- Turns on a gearmotor and presses a tow pin down by 80 mm in half a turn.
- The motor stands behind a wall; distances count from the wall's front face.
- Shaft: 12 diameter, ends at 13, with a 4 mm cross hole at 7.
- Roller: a 608 bearing, 8 × 22 × 7, held by an M8 × 20 screw. It should run from 14 to 21.
- The pressed plate starts at 14.5 and must not touch the crank.
- Torque: 9 N m running, 25 N m at the start.
- One per vehicle, 150 a year.

Half the stroke gives the throw: 40 mm. The body is a round-ended bar, 26 mm wide and 12 mm thick, that runs 1 mm off the wall and ends level with the shaft.

A raised boss 1 mm high brings the roller to 14 mm. It is only 12 mm across, so it bears on the bearing's inner ring and leaves the outer one free. This step and the cross hole are why I mill it from S235 and don't just cut it from plate.

The drive goes through a 4 mm pin in the shaft's own cross hole. At 25 N m each of its two sections carries 25 / 0.012 = 2.1 kN, or 166 MPa in shear, which a steel dowel stands. Its hole is 0.02 mm tight to hold it.

The M8 thread goes right through. Bearing, boss and body add up to 20 mm, so the screw ends flush and cannot scrape the wall.

The part in CadQuery (millimetres):

```python
"""Crank. Its back lies on z = 0, 1 mm in front of the wall's face, and its throw along x; a cross pin drives it."""

import cadquery as cq

PIN_STROKE = 80  # the tow pin's travel
CRANK_R, CRANK_T, CRANK_HUB, CRANK_BOSS, CROSS_PIN = PIN_STROKE / 2, 12, 13, 12, (4, 24)
WORM_SHAFT = 12

CROSS_PIN_SEAT = CROSS_PIN[0] - 0.02

crank = (
    cq.Workplane("XY")
    .center(CRANK_R / 2, 0)
    .slot2D(CRANK_R + 2 * CRANK_HUB, 2 * CRANK_HUB)
    .extrude(CRANK_T)
    .faces(">Z")
    .workplane(origin=(CRANK_R, 0, 0))
    .circle(CRANK_BOSS / 2)
    .extrude(1)
    .faces(">Z")
    .workplane(origin=(CRANK_R, 0, 0))
    .hole(2 * 4)  # M8
    .faces(">Z")
    .workplane(origin=(0, 0, 0))
    .hole(WORM_SHAFT)
)
cross_hole = (
    cq.Workplane("XZ", origin=(0, 0, CRANK_T / 2))
    .circle(CROSS_PIN_SEAT / 2)
    .extrude(2 * CRANK_HUB, both=True)
)

result = crank.cut(cross_hole)
```
